Our bench instrument moves a wafer holder out beyond its own feet, so the base has to be heavy. I need a second plate under the base plate.

Measure from the base plate's middle, x along its 550 mm, y across its 190 mm. That plate is 11 mm thick and weighs about 3 kg; the pair should reach 5.5 kg. Its underside has blind M5 threads, 8 mm deep, at x = −190, −30 and 190, y = ±70. The pads for the feet sit on the same underside and begin at x = ±215; your plate goes between them. The pads' undersides stand 40 mm above the bench.

The feet are at y = ±66.5. A push of 30 N on the holder, 160 mm outside them, must not tip the instrument. Clean room, 15 to 35 °C. We build 200 a year, with one plate in each.

Weight decides the thickness. Between the pads there is room for 430 x 190 mm, and at 11 mm the plate weighs 43 x 19 x 1.1 cm x 2.7 g/cm³ = 2.4 kg, which brings the pair to 5.5 kg. Acting 66.5 mm inside the feet, it adds 2.4 x 9.81 x 0.0665 = 1.6 N m against tipping; the push asks for 30 x 0.16 = 4.8 N m from the whole instrument.

It is milled from 12 mm aluminium 6061-T6 plate and anodised. Both sides are faced, so that it lies flat on the base plate and doesn't bend it when the screws are tightened.

Six M5 screws come from below, at the base plate's threads. Their seats are 5.5 mm deep, so the 5 mm heads end 0.5 mm inside the underside. An M5 x 12 screw then enters the base by 6.5 mm and stops short of the end of its 8 mm thread.

CAD program (OpenSCAD, mm):

```openscad
// Sub plate.

$fn = 96;

END_L = 60;
BASE_L = 550;
BASE_W = 190;
PLATE_T = 11;
SUB_HOLES = [for (x = [-190, -30, 190], y = [-70, 70]) [x, y]];
BASE_SINK = 5.5;
CHAMFER = 0.5;
CLEAR = 5.5;     // M5 clearance hole
CAP_HEAD = 8.5;  // M5 cap head
eps = 0.01;

// A rectangle about the origin with chamfered corners.
module chamfered_rect(x, y, c) {
    hull() {
        square([x - 2 * c, y], center = true);
        square([x, y - 2 * c], center = true);
    }
}

// A through hole with its counterbore in the underside.
module counterbore(depth, sink) {
    translate([0, 0, -eps]) {
        cylinder(d = CLEAR, h = depth + 2 * eps);
        cylinder(d = CAP_HEAD + 1, h = sink + eps);
    }
}

module plate() {
    difference() {
        linear_extrude(PLATE_T)
            chamfered_rect(BASE_L - 2 * END_L, BASE_W, CHAMFER);
        for (p = SUB_HOLES)
            translate(p) counterbore(PLATE_T, BASE_SINK);
    }
}

plate();
```
